A steel piston in a spring can needs something round it that slides on the can's honed steel bore and keeps metal from metal. The bore is Ø190. The piston offers a seat of Ø180, 15 mm long from its back face, between a Ø187 shoulder in front and a plate that is bolted on behind. The piston's Ø187 rim must never reach the bore. It travels about 260 mm at up to 0.32 m/s, with side loads of only a few hundred newtons and hardly any grease. No pressure has to be sealed. The air is between 5 and 40 °C, and 150 robots a year use one each.

With light side loads and little grease, a plastic that slides dry on steel is the natural choice. I turn the ring from acetal tube. The plate behind comes off, so the ring can be closed and just slips on.

Heat sets the play. From 20 to 40 °C acetal grows by 189.4 × 0.00011 × 20 = 0.42 mm across. At Ø189.4 the ring starts with 0.6 mm in the bore and still runs free when warm.

Inside it is Ø180.2, a loose fit on the seat at 20 °C. Even pushed fully to one side, it lets the piston move 0.4 mm off centre, and the rim has 1.5 mm. The length of 14.8 mm leaves 0.2 mm between shoulder and plate, so the bolted plate doesn't pinch it. Chamfers of 0.5 mm keep the edges from scraping.

CAD program (build123d, mm):

```python
"""Piston ring."""

import math
from functools import cache
from build123d import *

CAN_BORE = 190


def rounded(corners):
    """A closed outline through corners (u, v) or (u, v, radius)."""
    points, ends, edges = [Vector(*c[:2]) for c in corners], [], []
    for k, (at, corner) in enumerate(zip(points, corners)):
        back, on = (points[k - 1] - at).normalized(), (points[(k + 1) % len(points)] - at).normalized()
        radius, half = corner[2] if len(corner) > 2 else 0, math.acos(max(-1, back.dot(on))) / 2
        ends.append((at + back * (radius / math.tan(half)), at + on * (radius / math.tan(half))))
        if radius:
            edges.append(Edge.make_three_point_arc(ends[-1][0], at + (back + on).normalized() * (radius / math.sin(half) - radius), ends[-1][1]))
    edges += [Edge.make_line(a[1], b[0]) for a, b in zip(ends, ends[1:] + ends[:1])]
    face = Face(Wire.combine(edges)[0])
    return face if face.normal_at().Z > 0 else -face


def corners_of(section):
    """The (radius, z) points of a lathe section given as (diameter, z) or (diameter, z, chamfer)."""
    points, out = [Vector(c[0] / 2, c[1]) for c in section], []
    for k, (at, corner) in enumerate(zip(points, section)):
        near = (points[k - 1], points[(k + 1) % len(points)])
        out += [at + (p - at).normalized() * corner[2] for p in near] if len(corner) > 2 else [at]
    return [(p.X, p.Y) for p in out]


def turned(section):
    with BuildPart() as piece:
        with BuildSketch(Plane.XZ):
            add(rounded(corners_of(section)))
        revolve(axis=Axis.Z)
    return piece.part


def tube_section(bore_d, outer, length, lead=0.5):
    return [(bore_d, 0, lead), (outer, 0, lead), (outer, length, lead), (bore_d, length, lead)]


PISTON_RING = tube_section(CAN_BORE - 9.8, CAN_BORE - 0.6, 14.8)


@cache
def make_piston_ring():
    return turned(PISTON_RING)


result = make_piston_ring()
```
